Please design the ring that holds a gimbal motor's magnets and closes their magnetic circuit. It is also the motor's outer skin, where hands touch it. 1,500 a year.

Heights start at the shoulder of the aluminium end plate on which it sits. The plate is 68 mm across, and its spigot is 64.79 mm and 3 mm high. 28 magnets, each 5.5 mm wide, stand from 4 to 29. Their round backs have a radius of 32.32 mm, and they are glued in with 0.03 mm of adhesive. North and south alternate, at about 1 T.

A fixed skirt of 68 mm begins at 29.5 and must never be touched. Nothing may stand beyond 75 mm across. Peak torque is 1.4 N m, and the joint has to stay tight at −20 °C.

The ring must carry flux, so it is steel: S355, turned from tube and painted black against rust. Bore, outside and seating face are cut in one chucking, so the magnets run true to the end plate.

The magnets' backs and the glue set the bore at 64.7 mm. The 68 mm outside lies flush with the plate and leaves a 1.65 mm wall. Half of each magnet's flux turns through it: 2.75 mm × 1 T / 1.65 mm = 1.7 T, high but still usable for this steel.

On the 64.79 mm spigot the bore has 0.09 mm of interference. Aluminium shrinks about 0.03 mm more than steel down to −20 °C, so the press stays tight. The torque asks only 1.4 / 0.0324 = 43 N at that joint.

At 29 mm high, the ring reaches the magnets' far ends and stops 0.5 mm short of the skirt. The bore's edges are broken by 0.3 mm, and the lower one leads it onto the spigot.

The part in CadQuery (millimetres):

```python
"""Rotor ring. The magnets' back iron, and the outer skin."""

import cadquery as cq

BODY_D = 68
HEIGHT = 48
RUNNING_GAP = 0.5
EDGE = 0.3                      # edge break and lead-in
COVER_H = 4.3
SEAM = 0.1                      # gap between the motor's cover and its fixed base
FRONT_Z = 9
HUB_Z = FRONT_Z
RIM_H = 8.1
LAND = HEIGHT - COVER_H - SEAM - HUB_Z
SKIRT = LAND - RIM_H
RING_BORE = 64.7
RING_Z = 6
RING_H = HUB_Z + SKIRT - RUNNING_GAP - RING_Z


ring = (
    cq.Workplane("XY")
    .circle(BODY_D / 2)
    .circle(RING_BORE / 2)
    .extrude(RING_H)
    .faces(">Z")
    .edges()
    .chamfer(EDGE)
    .faces("<Z")
    .edges(cq.selectors.RadiusNthSelector(0))
    .chamfer(EDGE)
)

result = ring
```
